- Covers the cut front edge of an upright plate on an exoskeleton's back frame, where sleeves and a loose cable brush past.
- The plate is 7.9 mm thick and 720 mm high, of aluminium that can be tapped. Heights count from its foot.
- A lifting arm travels up and down in front of the edge, between 92 and 600 mm. Its rear edge passes 5 mm ahead of the plate's, and nothing may touch it, fasteners included.
- A cover lies over the edge from 616 mm up.
- No load beyond rubbing; indoors, dry.
- 20 a year.

The 5 mm in front of the edge has to hold the strip, its screw heads and some air. Sheet of 1.2 mm with 3 mm heads stands 4.2 mm proud, which leaves 0.8 mm to the arm. A 2 mm sheet would leave nothing.

The strip is 7.5 mm wide on the 7.9 mm edge, so a small error in fitting doesn't push it past the plate's faces. It runs from 8 to 612 mm, beyond the arm's travel at both ends and just short of the cover above.

Six M3 screws hold it, at 20 mm and then every 100 mm from 160 to 560. Clearance holes of 3.4 mm take up the pitch errors of a long part.

It is laser-cut from 5052, deburred and anodised, so what brushes past meets a smooth face between the screw heads. It has no bends.

CAD program (build123d, mm):

```python
"""Edge strip. Faces the column plate's front edge beside the arm; Y runs up."""

from build123d import *

SKIN = 1.21
CLEAR = {3: 3.4, 4: 4.5, 5: 5.5, 6: 6.6, 8: 9, 10: 11}
STRIP_Z, STRIP_SCREWS = (8, 612), [20, *range(160, 600, 100)]


def on_axis(axis, point, level):
    u, v = point
    return Vector({"X": (level, u, v), "Y": (u, level, v), "Z": (u, v, level)}[axis])


def mouth(axis, point, start, end):
    """A place at start whose Z points away from end."""
    out = on_axis(axis, (0, 0), start - end).normalized()
    return Plane(on_axis(axis, point, start), x_dir=on_axis(axis, (1, 0), 0), z_dir=out).location


def turned(profile, places=(Location(),), mode=Mode.ADD):
    """Revolves an outline of (radius, z) about Z at each place."""
    section = Face(Wire.make_polygon([(r, 0, z) for r, z in dict.fromkeys(profile)]))
    with Locations(*places):
        add(Solid.revolve(section, 360, Axis.Z), mode=mode)


def hole(axis, points, d, start, end, lead=0):
    deep, r = abs(end - start), d / 2
    turned([(0, 0), (r + lead, 0), (r, -lead), (r, -deep), (0, -deep)], [mouth(axis, p, start, end) for p in points], Mode.SUBTRACT)


def sketch_plane(axis, level):
    return {"X": Plane.YZ.offset(level), "Y": Plane.XZ.offset(-level), "Z": Plane.XY.offset(level)}[axis]


def prism(axis, points, start, end, radius=0, mode=Mode.ADD):
    """Extrudes a polygon with rounded corners."""
    with BuildSketch(sketch_plane(axis, start)) as outline:
        Polygon(*points, align=None)
        if radius:
            fillet(outline.vertices(), radius)
    extrude(outline.sketch, abs(end - start), dir=on_axis(axis, (0, 0), end - start).normalized(), mode=mode)


def pad(axis, u, v, start, end, radius, mode=Mode.ADD):
    prism(axis, [(u[0], v[0]), (u[1], v[0]), (u[1], v[1]), (u[0], v[1])], start, end, radius, mode)


def span(size, middle=0):
    return middle - size / 2, middle + size / 2


with BuildPart() as part:
    pad("Z", span(7.5), STRIP_Z, 0, SKIN, 1)
    hole("Z", [(0, z) for z in STRIP_SCREWS], CLEAR[3], SKIN, 0)

result = part.part
```
